This pipe surrounds a passing poultry crate and washes its top, floor and both sides. Six go in each machine, 240 a year, made without dedicated tools.

Datum: the tunnel's centreline, level with the supply manifold's axis. The manifold is 88.9 mm pipe at x = 415. Feed the hoop from its inward side and from a 33.7 mm upright stub on top, which ends at height 70.

Crates are 490 to 550 mm wide and 280 to 320 mm high, and ride at height 140. Their chain tracks are 54 mm wide at x = ±170. Below them, the space between heights −35 and 74 is free. Guide rods run beside the crate at height 250, and hold-down rods at x = ±145 rise to 503. Stay within 436 mm of the centreline and below 660.

Each hoop gets 140 l/min at 3 bar, tested at 6 bar. The nozzles are G1/8, 120° flat fans of 14 l/min, and stand out 16 mm. The water is recirculated, with traces of peracetic acid.

The 140 l/min share feeds ten nozzles: three above, three below and two on each side. One 304 pipe with three bends carries them all, with no joints between its two ends.

The pipe is 33.7 × 3.2 mm. Pressure needs little of that wall: 0.6 × 33.7 / (2 × 3.2) = 3.2 MPa at test. The thread needs it, because 3.2 / 0.907 gives 3.5 turns of G1/8 without welded bosses. With both ends fed, each carries 70 l/min at about 2 m/s.

The upper and lower nozzles sit at x = 0 and ±240. From below they spray between and outside the chain tracks; from above, none stands straight over a hold-down rod. The side nozzles, at heights 192 and 362, lie below and above the guide rod.

The upper nozzles come closest, 99 mm from a crate 320 mm high; the lower ones are 107 mm away. With the fans along the pipe, each covers at least 2 × 99 × tan 60° = 343 mm, so fans 240 mm apart overlap, except where the chain tracks shade the crate. Bends of 100 mm radius leave every nozzle on straight pipe.

The part in FreeCAD (millimetres):

```python
"""Spray hoop. It leaves the manifold sideways, runs round the crate and comes back to a stub on top of it.

Here z = 0 lies 98.2 mm below the manifold's axis, from which the brief counts its heights.
"""

import math
import FreeCAD as App
import Part
from FreeCAD import Vector

X, Z = Vector(1, 0, 0), Vector(0, 0, 1)
SIDES = (1, -1)  # near, far
RIB_H = 30
HALF = 495  # half the width of tunnel and tank
PITCH = 63.5
TEETH = 8
PITCH_R = PITCH / 2 / math.sin(math.pi / TEETH)
LINK_HEIGHT = 28.6
SHAFT_H = 132
STRIP_FLOOR = 8  # wear strips
RAIL_H = 20
RAIL_TOP = SHAFT_H + PITCH_R - LINK_HEIGHT / 2 - STRIP_FLOOR
CROSS_H = RAIL_TOP - RAIL_H - RIB_H / 2
MAIN_D, MAIN_SHORT_R = 88.9, 76  # DN80
STUB_X = HALF - 4  # stubs stand through the tank's wall
MANIFOLD_X = STUB_X - MAIN_SHORT_R
MANIFOLD_H = CROSS_H - RIB_H / 2 - MAIN_D / 2
HOOP_D, HOOP_WALL, HOOP_BEND = 33.7, 3.2, 100
HOOP_TOP, HOOP_SOCKET, HOOP_STUB = 690, 39, 70
JET_X, JET_H = (-240, 0, 240), (290, 460)
G18 = 9.73


def bent(points, d, bend, wall):
    """Tube that is bent through the points, with square corners."""
    edges = []
    start = points[0]
    for before, corner, after in zip(points, points[1:], points[2:]):
        u = (before - corner).normalize()
        v = (after - corner).normalize()
        first, last = corner + u * bend, corner + v * bend
        middle = corner + (u + v) * (bend * (1 - math.sqrt(0.5)))
        edges.append(Part.LineSegment(start, first).toShape())
        edges.append(Part.Arc(first, middle, last).toShape())
        start = last
    edges.append(Part.LineSegment(start, points[-1]).toShape())
    path = Part.Wire(edges)

    direction = points[1] - points[0]
    outer = Part.Wire(Part.makeCircle(d / 2, points[0], direction))
    inner = Part.Wire(Part.makeCircle(d / 2 - wall, points[0], direction))
    return path.makePipeShell([outer], True, False).cut(path.makePipeShell([inner], True, False))


JETS = [
    *[(Vector(x, 0, MANIFOLD_H), Z) for x in JET_X],
    *[(Vector(x, 0, HOOP_TOP), Z * -1) for x in JET_X],
    *[(Vector(s * MANIFOLD_X, 0, h), X * -s) for s in SIDES for h in JET_H],
]
HOOP_WAY = [
    Vector(x, 0, h)
    for x, h in (
        (MANIFOLD_X - HOOP_SOCKET, MANIFOLD_H),
        (-MANIFOLD_X, MANIFOLD_H),
        (-MANIFOLD_X, HOOP_TOP),
        (MANIFOLD_X, HOOP_TOP),
        (MANIFOLD_X, MANIFOLD_H + HOOP_STUB),
    )
]

hoop = bent(HOOP_WAY, HOOP_D, HOOP_BEND, HOOP_WALL)
for origin, z_dir in JETS:
    hoop = hoop.cut(Part.makeCylinder(G18 / 2, HOOP_D, origin, z_dir))

result = hoop
Part.show(result)
```
